A touchscreen of 0.7 kg is put through a panel from the front, and nothing holds it yet. Something behind the panel must draw its bezel tight against the front, on a vehicle that shakes over floor joints.

Measured from the screen's centre, and backward from the panel's rear face:
- Panel: steel, cut-out 192 mm wide and 138 mm high.
- Screen body: 190 × 136 mm, flat back 28 mm behind the panel. Two M4 threads in it, 9 mm deep, 50 mm left and right of the centre.
- The screen's cable leaves its back 50 mm below the centre.
- Ring nuts of 28 mm diameter sit on the panel from 117 mm outward, on both sides.

The case is plastic, so don't crush it. It must come off with one hex key. Inside a dry cabinet; 200 a year.

A bridge does it: a U of 2 mm DC01, laser-cut, bent twice and zinc-plated. Its legs stand on the panel's back and its web crosses the screen. Two M4 screws through the web pull the screen backward until the bezel is tight.

The U is 208 mm wide outside. Its legs land 6 mm beyond the cut-out and stay 13 mm from the ring nuts. It is 40 mm high, so the cable below stays free.

The legs are 31 mm long, which holds the web 1 mm off the screen's back. The web bends as the screws are tightened, most of all in its middle, and by a simple beam sum it touches there first, at about 22 N a screw. So at least some 44 N hold a screen that weighs 7 N. Further turning lays the web against the case as far out as the screws, which adds to the hold. After that the screws only press the web against the case round their threads.

The model, in CadQuery:

```python
"""Screen clamp."""

import cadquery as cq

COVER_T = 2
COVER_R = 2
SCREEN_CUT = (192, 138)
SCREEN_DEPTH = 30
CLEAR = {3: 3.4, 4: 4.5, 5: 5.5, 6: 6.6, 8: 9, 10: 11}

SCREEN_SCREWS, CLAMP_BACK = [(-50, 0), (50, 0)], -SCREEN_DEPTH - 1 - COVER_T


def make_screen_clamp():
    """Its legs bear on the panel's rear face, at z = -2 (z = 0 is the panel's front face); its web stands 1 mm off the screen, so that two screws draw the screen in."""
    w, back = SCREEN_CUT[0] / 2 + 8, CLAMP_BACK
    height = -COVER_T - back
    inside = (
        cq.Workplane("XY", origin=(0, 0, back + COVER_T))
        .box(2 * (w - COVER_T), 40, height - COVER_T, centered=(True, True, False))
        .edges("|Y and <Z")
        .fillet(COVER_R)
    )
    return (
        cq.Workplane("XY", origin=(0, 0, back))
        .box(2 * w, 40, height, centered=(True, True, False))
        .edges("|Y and <Z")
        .fillet(COVER_R + COVER_T)
        .cut(inside)
        .faces("<Z")
        .workplane(origin=(0, 0, back))
        .pushPoints(SCREEN_SCREWS)
        .hole(CLEAR[4])
    )


result = make_screen_clamp()
```
